A ring piston, one in each of 400 rotary indexers a year, presses a thin fixed disc against the spindle's brake disc with at least 22.3 kN from oil at 40 bar, which can rise to 56. Measured back from the ledge it rests on, it slides in a 115 mm bore up to 9 mm and a 150 mm bore from there to 19.5 mm, where the fixed disc lies, to be pressed only between 52 and 60 mm radius after 0.4 mm of travel and then pushed 0.2 mm further; a 70 mm spacer turns inside it, and grease from a bearing in front must not reach the dry discs. Twelve 6 mm springs on a 133 mm circle, 15 mm long as fitted, push it back from seats at 28.5 mm, and two opposite fixed 4 mm pins midway between springs, ending at 14.5 mm, keep it from turning.

Turned from C45 steel, with head, tail, grooves and bore in one chucking, so both sealing diameters share an axis.

- **Area:** π(75² − 57.5²) = 7,285 mm², which gives 29.1 kN at 40 bar.
- **Seals:** head and tail each have a 4 mm wide groove for a 3.1 mm O-ring, squeezed by 0.45 mm. The steel runs 0.05 mm clear of the bores all round.
- **Nose:** a ring from 52 to 60 mm radius stands 1.1 mm proud and ends 0.4 mm short of the disc, so nothing else touches it. At 56 bar it presses with 40.8 kN on 2,600 mm², about 16 MPa.
- **Bore:** 70.8 mm. The 0.4 mm gap round the spacer is 17 mm long, which hinders the grease.
- **Spring seats:** twelve, 4.5 mm deep, which gives the springs their 15 mm.
- **Guide holes:** two of 4.3 mm, as deep as the seats. The pins still have 0.4 mm below them at full travel.

CAD program (FreeCAD, mm):

```python
"""Piston. z runs back along its axis; the ledge that it rests on is at z = 144."""

from math import cos, radians, sin

import FreeCAD as App
import Part
from FreeCAD import Vector


def polar(r, angle):
    return r * cos(radians(angle)), r * sin(radians(angle))


def ring(d, count, start=0.0):
    return [polar(d / 2, start + 360 * k / count) for k in range(count)]


def chamfered(profile):
    """The corners of a profile; a third number breaks its corner by so much."""
    points = []
    for k, (u, v, *edge) in enumerate(profile):
        corner = Vector(u, 0, v)
        if edge:
            for p in (profile[k - 1], profile[(k + 1) % len(profile)]):
                side = Vector(p[0], 0, p[1]) - corner
                points.append(corner + side * (edge[0] / side.Length))
        else:
            points.append(corner)
    return points


def turned(profile, grooves=()):
    """A turned piece; a groove is (face radius, root radius, z, width)."""
    points = chamfered(profile)
    face = Part.Face(Part.makePolygon(points + points[:1]))
    piece = face.revolve(Vector(0, 0, 0), Vector(0, 0, 1), 360)
    for face_r, root_r, z, width in grooves:
        base = Vector(0, 0, z)
        groove = Part.makeCylinder(face_r + 1, width, base).cut(Part.makeCylinder(root_r, width, base))
        piece = piece.cut(groove)
    return piece


def holes(places, d, z, depth):
    """Cutters for flat-bottomed holes sunk from height z."""
    return [Part.makeCylinder(d / 2, depth + 1, Vector(x, y, z - depth)) for x, y in places]


REAR_SEAL = (70, 85, 8)
DISC_AT = 164.1
DISC_R, DISC_GAP, STROKE = 60, 0.1, 0.4
SPRING_DISC_T = 0.5  # pinched at its rim, it takes the torque on the piston's side without play
GUIDE_PIN = 4  # two fixed pins, loose in the piston's holes, keep the springs' seats in line, and carry no torque
GRIP_R = 52  # the discs are gripped from here to DISC_R; the rest of each is free to flex
CARRIER_FACE = DISC_AT - DISC_GAP - SPRING_DISC_T
PISTON_SEAT = 144
PISTON_HEAD_AT = 154.5
PISTON_HEAD_END = 162
PISTON_NOSE = CARRIER_FACE - STROKE
PISTON_R = 75
TAIL_R = 57.5
PISTON_PLAY = 0.05
SPACER_R = REAR_SEAL[0] / 2
SPRING_CIRCLE = 133
SPRINGS = 12
SPRING_D = 6
SPRING_SEAT = 4.5
GLAND = 2.65
GROOVE_W = 4
HEAD_R = PISTON_R - PISTON_PLAY
PISTON_BORE_R = SPACER_R + 0.4  # a long narrow gap keeps the bearing's grease from the discs
PISTON = [(PISTON_BORE_R, PISTON_SEAT, 0.5), (TAIL_R - PISTON_PLAY, PISTON_SEAT, 0.5), (TAIL_R - PISTON_PLAY, PISTON_HEAD_AT), (HEAD_R, PISTON_HEAD_AT, 0.3), (HEAD_R, PISTON_HEAD_END, 0.3),
          (DISC_R, PISTON_HEAD_END), (DISC_R, PISTON_NOSE, 0.3), (GRIP_R, PISTON_NOSE, 0.3), (GRIP_R, PISTON_HEAD_END), (PISTON_BORE_R, PISTON_HEAD_END, 0.5)]
PISTON_GROOVES = [(HEAD_R, PISTON_R - GLAND, PISTON_HEAD_AT + 1.5, GROOVE_W), (TAIL_R - PISTON_PLAY, TAIL_R - GLAND, PISTON_SEAT + 2.5, GROOVE_W)]
SPRING_SEATS = holes(ring(SPRING_CIRCLE, SPRINGS, 180 / SPRINGS), SPRING_D + 0.5, PISTON_HEAD_END, SPRING_SEAT)
PIN_GUIDES = holes(ring(SPRING_CIRCLE, 2), GUIDE_PIN + 0.3, PISTON_HEAD_END, SPRING_SEAT)

part = turned(PISTON, PISTON_GROOVES)
result = part.cut(SPRING_SEATS + PIN_GUIDES)
Part.show(result)
```
